On each steered axle of a small rover a servo's horn pushes the tie bar through a link with a ball joint at either end. This part joins the two ball joints.

- Ball centres 102.25 mm apart with the steering straight.
- Bought ball ends: female M4 thread, usable depth 10 mm. The end face that meets this part lies 30 mm from the ball's centre.
- The servo stalls at 2.5 N m on a 17 mm horn that swings up to 39°, so the link takes up to 190 N in push and pull.
- The ball ends take all swivelling, so no bending reaches the link.
- Grit and knocks, since it lies open in front of the axle.
- Two a year.

Taking 30 mm for each ball end from 102.25 leaves a rod of 42.25 mm between shoulders. The ball ends screw up tight against those shoulders, so the length is right without setting.

I turn it from bright 6 mm 6061 bar, with an M4 stud 9.5 mm long on each end, just short of the 10 mm of thread. Studs in one piece with the rod are enough because the load runs along the axis: 190 N on the 8.8 mm² of an M4 thread is 22 MPa, against a yield of about 276. Were the rod bent in use, I would want steel studs.

Buckling does not decide the diameter either. A 6 mm rod over 102 mm stands about 4 kN. The 6 mm gives the ball ends a shoulder 0.7 mm wide round the stud and leaves some stiffness for knocks. Bright bar needs no finish.

The part in CadQuery (millimetres):

```python
"""Drag link."""

import math
import cadquery as cq

WIDE_WASHER_T = 0.8
EDGE = 0.3
PIVOT_PLAY = 0.4
ARM_HALF = 2.5
TIE_T = 3
TIE_X = -34
TIE_BALL_Y = 48
TIE_Z = -ARM_HALF - WIDE_WASHER_T - PIVOT_PLAY / 2 - TIE_T
STEER_SERVO_AT = (-18.7, -54, 22)
HORN_REACH = 17
BALL_W = 10
LINK_END_L = 30
END_THREAD = 4
STUD_L = 9.5
DRAG_ROD_D = 6
HORN_TOP = 16.6
HORN_BALL = STEER_SERVO_AT[0] - HORN_TOP - BALL_W / 2, STEER_SERVO_AT[1], STEER_SERVO_AT[2] - HORN_REACH
TIE_BALL = TIE_X, TIE_BALL_Y, TIE_Z + TIE_T + BALL_W / 2
DRAG_ROD_L = round(math.dist(HORN_BALL, TIE_BALL) - 2 * LINK_END_L, 2)


def link_rod(d, length):
    studs = (
        cq.Workplane("XY", origin=(0, 0, -STUD_L))
        .circle(END_THREAD / 2)
        .extrude(length + 2 * STUD_L)
        .edges("%CIRCLE")
        .chamfer(EDGE)
    )
    return (
        cq.Workplane("XY")
        .circle(d / 2)
        .extrude(length)
        .edges("%CIRCLE")
        .chamfer(EDGE)
        .union(studs)
    )


result = link_rod(DRAG_ROD_D, DRAG_ROD_L)
```
